This pedestal joins the drive of a carousel autosampler to its lift-off rack; spills run over it, and 1,500 are made a year. With the rack's flat underside as datum, a 70 mm metal flange lies 3 mm below, with a 30 mm pilot, four M4 threads on radius 26 from 45° and 4 mm dowels on radius 26 at 0° and 195°; a fixed collar, 145 mm across, ends 26 mm below and must be kept dry inside. The collar rises from a fixed dish, which slopes down outward at 12° and lies 50.3 mm below the datum at radius 78. The rack has a closed cup, 61 deep, flared to 82.3 mm at the mouth, 70.1 across 10 mm up and tapering from there to 69.1 at its closed end, with a rib up to 2.9 mm wide at 0° that ends 26 mm up, and slots in its 3 mm floor on radius 68, 8.3 wide at 60° and 10.3 at 260°; users drop it on up to two places (27°) out of line, and it must stay level under 80 N acting 116 mm out plus 140 N at 182 mm.

Glass-filled PBT gives one moulding that is stiff and stands up to spills if they are wiped off. The rack rests on its top, 160 mm across, so both loads lie outside the edge: 80 x 36 + 140 x 102 is about 17 N m of tipping. A spigot 55 tall takes it inside the cup, and tapers as the cup does, from 70 mm across at its foot to 69 near its tip.

A notch in the spigot is 36 mm wide at the top and narrows to about 4. It catches the rack's rib from two places away and turns the rack into line. Two pointed pins, 8 and 10 mm, then take the torque; their sizes and angles allow one position.

The skirt, 162 mm across, reaches 23 mm down outside the fixed collar, so drips fall clear. Walls are about 3 mm, though draft thins the spigot's to 2.2 near its tip, with ten ribs under the top. One dowel has a round hole, the other a slot pointing at it, since the distance between them varies with shrinkage.

CAD program (build123d, mm):

```python
"""Hub. The pedestal, drawn from its skirt's foot at z = 0; the rack's underside, the brief's datum, is at z = 49. Its skirt overlaps the dish's collar. The tall spigot stands over the flange's rim and holds a one-sided load level;
its notch turns the rack into line, and two pointed pins then drive it."""

import math
from build123d import *

X = Vector(1, 0, 0)
UPRIGHT = (Align.CENTER, Align.CENTER, Align.MIN)
CLEAR = {3: 3.4, 4: 4.5, 5: 5.5}


def polar(r, angle):
    return r * math.cos(math.radians(angle)), r * math.sin(math.radians(angle))


def lean(height, angle=1):
    return height * math.tan(math.radians(angle))


WALL = 3
INSIDE_R = WALL / 2
DOWEL_D = 4
FLANGE_D = 70
HUB_SCREWS = [polar(26, 45 + 90 * k) for k in range(4)]
HUB_DOWELS = [polar(26, a) for a in (0, 195)]
HUB_DOWEL_HOLE, HUB_SLOT_PLAY = DOWEL_D + 0.05, 1
HUB_D, HUB_Z, TRAY_Z = 162, 99, 148
SPIGOT_D = 70
SPIGOT_H = 55
SPIGOT_WALL = 3.2
SPIGOT_LEAN = 0.55
NOTCH_W = 4
NOTCH_ZS = (24, 34)
NOTCH_MOUTH = 36
DRIVE_PIN_R, DRIVE_PIN_H, DRIVE_PINS = 68, 7, {60: 8, 260: 10}  # angle: diameter


def profile(*points, plane=Plane.XZ):
    """A polygon; on the usual plane, a half section (r, z) to revolve."""
    with BuildSketch(plane) as sketch:
        Polygon(*points, align=None)
    return sketch.sketch


def oblong(x0, x1, y0, y1, r=0, plane=Plane.XY):
    with BuildSketch(plane) as sketch:
        with Locations(((x0 + x1) / 2, (y0 + y1) / 2)):
            RectangleRounded(x1 - x0, y1 - y0, r) if r else Rectangle(x1 - x0, y1 - y0)
    return sketch.sketch


def near(shapes, *points):
    return [min(shapes, key=lambda s: (s.center() - Vector(p)).length) for p in points]


def cones(places, z, d0, d1, height, mode=Mode.ADD):
    """Drafted bosses or pockets, d0 across at z and d1 at z + height."""
    with Locations(*[(x, y, z) for x, y in places]):
        Cone(d0 / 2, d1 / 2, height, align=UPRIGHT, mode=mode)


def rib(length, root, tip, z_root, z_tip, start=0):
    """A drafted rib along x."""
    with BuildPart() as part:
        for z, t in ((z_root, root), (z_tip, tip)):
            add(oblong(start + (root - t) / 2, start + length - (root - t) / 2, -t / 2, t / 2, plane=Plane.XY.offset(z)))
        loft(ruled=True)
    return part.part


FLANGE_PILOT = 30
HUB_H, HUB_RIB_H = TRAY_Z - HUB_Z, 16


def hub_holes():
    """One dowel has a round hole; the other has a slot that points at it, and takes up the moulding's shrinkage."""
    (x0, y0), (x1, y1) = HUB_DOWELS
    with BuildSketch(Plane.XY.offset(HUB_H - WALL)) as sketch:
        for places, d in (([(0, 0)], FLANGE_PILOT + 0.3), (HUB_SCREWS, CLEAR[4]), ([(x0, y0)], HUB_DOWEL_HOLE)):
            with Locations(*places):
                Circle(d / 2)
        with Locations((x1, y1)):
            SlotCenterToCenter(HUB_SLOT_PLAY, HUB_DOWEL_HOLE, rotation=math.degrees(math.atan2(y1 - y0, x1 - x0)))
    return sketch.sketch


r, top, under, spigot, sleeve = HUB_D / 2, HUB_D / 2 - lean(HUB_H), HUB_H - WALL, SPIGOT_D / 2, FLANGE_D / 2 + 0.2
tip, draft, bore = HUB_H + SPIGOT_H, lean(SPIGOT_H, SPIGOT_LEAN), SPIGOT_D / 2 - SPIGOT_WALL
notch = [(NOTCH_W / 2 - 0.1, HUB_H + NOTCH_ZS[0]), (NOTCH_W / 2 + 0.1, HUB_H + NOTCH_ZS[1]), (NOTCH_MOUTH / 2, tip)]
with BuildPart() as hub:
    with BuildSketch(Plane.XZ) as section:
        Polygon((0, under), (sleeve, under), (sleeve + 0.2, under - HUB_RIB_H), (sleeve + 2, under - HUB_RIB_H), (sleeve + 2.2, under),
                (top - WALL, under), (r - WALL, 0), (r, 0), (top, HUB_H), (spigot, HUB_H), (spigot - lean(SPIGOT_H - 3, SPIGOT_LEAN), tip - 3),
                (bore + draft + 0.9, tip), (bore + draft, tip), (bore, HUB_H), (0, HUB_H), align=None)
        fillet(near(section.vertices(), (top - WALL, under), (spigot, HUB_H), (sleeve + 2.2, under)), INSIDE_R)
        fillet(near(section.vertices(), (bore, HUB_H)), 1.2)  # clear of the screws' washers
        fillet(near(section.vertices(), (sleeve, under)), 0.6)  # clear of the flange's rim
    revolve()
    with PolarLocations(0, 10):
        add(rib(r - 2.5 - sleeve - 1, 1.8, 1.3, under + 1, under - HUB_RIB_H + 1, sleeve + 1))
    extrude(profile(*notch, *[(-y, z) for y, z in reversed(notch)], plane=Plane.YZ), spigot, dir=X, mode=Mode.SUBTRACT)
    for angle, d in DRIVE_PINS.items():
        at = [polar(DRIVE_PIN_R, angle)]
        cones(at, HUB_H, d, d - 0.1, WALL)
        cones(at, HUB_H + WALL, d - 0.1, d - 4.5, DRIVE_PIN_H - WALL)
        cones(at, under, d - 4.4, d - 5, 2 * WALL + 1, Mode.SUBTRACT)
    extrude(hub_holes(), WALL, mode=Mode.SUBTRACT)

result = hub.part
```
